Sliding on two 12 mm shafts, this carriage bears a sampler's arm; from the lead screw's axis and the carriage's middle, the shafts lie 24 mm in front and 33 behind, level with the screw, each with a 21 x 57 bushing, and the nut (10.2 body, four M3 on a 16 circle) sits on the left end beside a 3 mm flag pin 17 behind and 6 up. The arm's post stands 14 behind and 13 up on a 16 x 40 foot with M4 threads 14 to each side, a chain end 16 long hangs below it (M3, 3.5 to each side), and a 6.5 mm lead bundle climbs 23 to the right. Buffers meet its ends at 30, where a 16 mm pulley on the screw already begins 15 right of the middle (its belt runs down and forward, to 9.7 in front of the screw's axis at the carriage's underside), covers stand 38 in front, 47 behind and 18 above, and 100 N may press down 216 in front; 300 a year.

The hand's 100 N becomes 100 x 249 / 57 = 437 N on the front bushing and 337 N on the rear one, so both bores must stay parallel. I mill the carriage from one aluminium block and bore both 21 mm H7 holes in one set-up, within 0.04 mm of place.

The block is 60 mm long to hold the 57 mm bushings, and 28 mm high, which leaves 3.5 mm over and under them. M3 set screws from above lock the bushings.

The post stands in a groove 1 mm deep that keeps it square. Its two M4 screws come from below in counterbores 15 mm deep, so 12 mm of metal is clamped and the heads stay clear of the chain end.

The right end is cut back in two steps. The deeper one, to 11 mm from the middle, lets the pulley in at the stop with 4 mm to spare. The shallower one, to 20 mm, is open for the leads, so they can be laid in with their plugs on.

The part in FreeCAD (millimetres):

```python
"""X carriage. x counts from its middle, y runs to the back and z up; the lead screw's axis lies at y = 41, z = 143."""

import math
import FreeCAD as App
import Part
from FreeCAD import Vector

PITCH = {3: 0.5, 4: 0.7, 5: 0.8, 6: 1.0, 8: 1.25}
CLEAR = {3: 3.4, 4: 4.5, 5: 5.5}
COUNTERBORE = {3: 6.0, 4: 8.0}
LEAD_IN = 0.3
PRESS = 0.03  # holes for dowels are reamed so much under size
PIN_D = 3
PIN_IN_METAL = 3 - PRESS
LEFT = Vector(-1, 0, 0)
UP = Vector(0, 0, 1)
DOWN = Vector(0, 0, -1)
X_Z = 143
X_SCREW_Y = 41
SHAFT_Y = (17, 74)
BUSHING_D = 21
CARRIAGE_HALF, CARRIAGE_H, CARRIAGE_Y, CARRIAGE_R = 30, 28, (4, 86.5), 5.5
CARRIAGE_TOP, CARRIAGE_BOTTOM = X_Z + CARRIAGE_H / 2, X_Z - CARRIAGE_H / 2
PULLEY_NOTCH_X, PULLEY_NOTCH_Y, POST_SCREW_SINK = 11, (30, 50), 15
X_NUT_D = 10.2
X_NUT_PCD = 16
X_NUT_SEAT = X_NUT_D + 0.1
X_NUT_HOLES = [(X_NUT_PCD / 2 * math.cos(math.radians(a)), X_NUT_PCD / 2 * math.sin(math.radians(a))) for a in range(45, 360, 90)]
X_FLAG_AT = (58, X_Z + 6)
FLAG_SINK = 6
LEAD_NOTCH_BACK = 61.5
CHAIN_Y = 55
CHAIN_SCREW_X = (-3.5, 3.5)
POST_Y = (47, 63)
NECK_HALF = 20
POST_GROOVE = 1
POST_MID, POST_FOOT = sum(POST_Y) / 2, CARRIAGE_TOP - POST_GROOVE
POST_SCREW_X = (-14, 14)


def block(xs, ys, zs):
    return Part.makeBox(abs(xs[1] - xs[0]), abs(ys[1] - ys[0]), abs(zs[1] - zs[0]), Vector(min(xs), min(ys), min(zs)))


def bore(point, way, d, depth):
    """A hole into a face that looks along way."""
    return Part.makeCylinder(d / 2, depth, Vector(*point), way * -1)


def sink(point, way, d, mouth):
    return Part.makeCone(mouth / 2, d / 2, (mouth - d) / 2, Vector(*point), way * -1)


def seat(point, way, d, depth):
    """A fitted bore with its lead-in."""
    return [bore(point, way, d, depth), sink(point, way, d, d + 2 * LEAD_IN)]


def tapped(point, way, d, depth):
    """A blind thread, drilled three pitches deeper."""
    return [bore(point, way, d, depth), bore(point, way, d - PITCH[d], depth + 3 * PITCH[d])]


def counterbored(point, way, d, depth, head):
    return [bore(point, way, CLEAR[d], depth), bore(point, way, COUNTERBORE[d], head)]


def flag_seat(point, way):
    return seat(point, way, PIN_IN_METAL, FLAG_SINK) + [bore(point, way, PIN_D - 0.2, FLAG_SINK + 2)]


def nearest(edges, point):
    return min(edges, key=lambda e: e.CenterOfMass.distanceToPoint(point))


h, (front, back) = CARRIAGE_HALF, PULLEY_NOTCH_Y
corners = [(NECK_HALF, LEAD_NOTCH_BACK), (PULLEY_NOTCH_X, back), (PULLEY_NOTCH_X, front)]
outline = [
    (-h, CARRIAGE_Y[0]),
    (h, CARRIAGE_Y[0]),
    (h, front),
    (PULLEY_NOTCH_X, front),
    (PULLEY_NOTCH_X, back),
    (NECK_HALF, back),
    (NECK_HALF, LEAD_NOTCH_BACK),
    (h, LEAD_NOTCH_BACK),
    (h, CARRIAGE_Y[1]),
    (-h, CARRIAGE_Y[1]),
]
profile = Part.makePolygon([Vector(x, y, CARRIAGE_BOTTOM) for x, y in outline + outline[:1]])
carriage = Part.Face(profile).extrude(Vector(0, 0, CARRIAGE_H))
carriage = carriage.makeFillet(CARRIAGE_R, [nearest(carriage.Edges, Vector(x, y, X_Z)) for x, y in corners])

cuts = [block((-h, h), (POST_Y[0] - 0.05, POST_Y[1] + 0.05), (POST_FOOT, CARRIAGE_TOP))]
for y in SHAFT_Y:
    cuts += seat((-h, y, X_Z), LEFT, BUSHING_D, 2 * h)
cuts += seat((-h, X_SCREW_Y, X_Z), LEFT, X_NUT_SEAT, 2 * h)
for u, v in X_NUT_HOLES:
    cuts += tapped((-h, X_SCREW_Y + u, X_Z + v), LEFT, 3, 6)
cuts += flag_seat((-h, *X_FLAG_AT), LEFT)
for y in SHAFT_Y:
    cuts.append(bore((0, y, CARRIAGE_TOP), UP, 3, 5))  # M3
for x in POST_SCREW_X:
    cuts += counterbored((x, POST_MID, CARRIAGE_BOTTOM), DOWN, 4, CARRIAGE_H, POST_SCREW_SINK)
for x in CHAIN_SCREW_X:
    cuts += tapped((x, CHAIN_Y, CARRIAGE_BOTTOM), DOWN, 3, 6)

for tool in cuts:
    carriage = carriage.cut(tool)

result = carriage.removeSplitter()
Part.show(result)
```
